A cable reel overhangs from an upright plate on the roof of a travelling machine. The plate is bent from one sheet with its base, both 4.76 mm aluminium with a 6 mm inside bend. It is wide at the base, but from 196 mm above it only a leg 132 mm wide goes up to the reel. Two stiffeners are wanted in the corner between plate and base.

- Load: 23 kg of reel and cable, 128 mm in front of the plate and 342 mm above the roof. The machine brakes at up to 1.9 m/s² along the reel's axis.
- From the corner, the base runs back 165 mm.
- Up the plate, a bearing housing begins 284 mm above the base.
- Cables and belt pass beside the leg, so the stiffeners must stay thin.
- Outdoor-like damp; 20 pieces a year.

The overhang gives 23 x 9.81 x 0.128 = 29 N m, and braking adds 6 N m where the leg begins. On the bare leg, 132 x 4.76 mm, that is about 70 MPa, and the reel would nod. Two triangles in the corner are still 53 mm deep at that height, which brings the stress there down to a few MPa. Only the last 14 mm below the housing stay bare, at some 64 MPa.

Each is laser-cut from the same 4.76 mm 5052 sheet as the stand, so it welds without a change of alloy and can be nested in the same sheet. It runs 155 mm along the base, 10 mm short of the edge, and 270 mm up the plate, 14 mm below the housing.

The inner corner is cut off by 12 mm, which clears the bend's 6 mm radius. The two tips end in 12 mm blunt edges, because a sharp tip would melt away in the weld.

CAD program (build123d, mm):

```python
"""Reel gusset."""

from build123d import *

T5 = 4.76
TOP = 1318
HOUSING_D = 104
REEL_Z = 1660
STAND_FACE = -250
STAND_BACK = -80


def outline(points, r=0, plane=Plane.XY):
    """A polygon, its corners rounded."""
    with BuildSketch(plane) as sketch:
        with BuildLine():
            Polyline(*points, close=True)
        make_face()
        if r:
            fillet(sketch.vertices(), r)
    return sketch.sketch


reach, rise = STAND_BACK - STAND_FACE - T5 - 10, REEL_Z - HOUSING_D / 2 - TOP - 20
with BuildPart() as gusset:
    extrude(outline([(12, 0), (reach, 0), (reach, 12), (12, rise), (0, rise), (0, 12)]), T5 / 2, both=True)

result = gusset.part
```
